- **Function:** lower cross member of the load backrest on a lift truck's fork carriage. It keeps loose goods from falling back onto the mast.
- **Datum:** steering axis for x, which runs toward the forks, mast drawn back; truck's centreline for y; floor for z, forks down.
- **Frame:** a bent flat bar, 50 mm deep front to back, from x = 965 to 1015. Its inner side faces are at y = ±484.
- **Supports:** two upright side plates, 8 mm thick, inner faces at y = ±425, tops at z = 653.
- **Above:** six upright bars will stand on it.
- **Load:** when the truck brakes at 1.4 m/s², 2,000 kg of goods press back with 2.8 kN. Half of that comes on this member, spread along it.
- **View:** a camera looks out below it, so nothing may hang under z = 645 between the plates.
- **Quantity:** 150 a year.

The push comes from the front, so the member should be deep from front to back and may be thin in height. A flat bar of 50 × 6 mm, laid flat, does this and matches the frame's depth, so the edges line up for welding.

Between the side plates it spans 850 mm. 1.4 kN spread along it gives 0.15 kN m, and 60 MPa in the bar. The same bar stood on edge, with only 6 mm against the push, would see about 500 MPa and bend for good.

It rests on the side plates at z = 653 and ends at 659, so nothing hangs into the camera's view. It is 968 mm long, which just fills the frame.

Stock flat bar in S235 needs only two saw cuts. There are no holes, as the frame, plates and uprights are all welded to it.

The model, in build123d:

```python
"""Backrest rail."""

from build123d import *

rest_x = (965, 1015)
rest_y = 490
rest_t = 6
rest_rail_z = 653


class Block(BasePartObject):
    """A box by its faces, with the edges along one axis rounded."""

    def __init__(self, xs, ys, zs, radius=0, about=Axis.Z, mode=Mode.ADD):
        solid = Solid.make_box(*(abs(b - a) for a, b in (xs, ys, zs)), Plane((min(xs), min(ys), min(zs))))
        super().__init__(solid.fillet(radius, solid.edges().filter_by(about)) if radius else solid, mode=mode)


def either(value, about=0):
    return (about - value, about + value)


with BuildPart() as rail:
    Block(rest_x, either(rest_y - rest_t), (rest_rail_z, rest_rail_z + rest_t))

result = rail.part
```
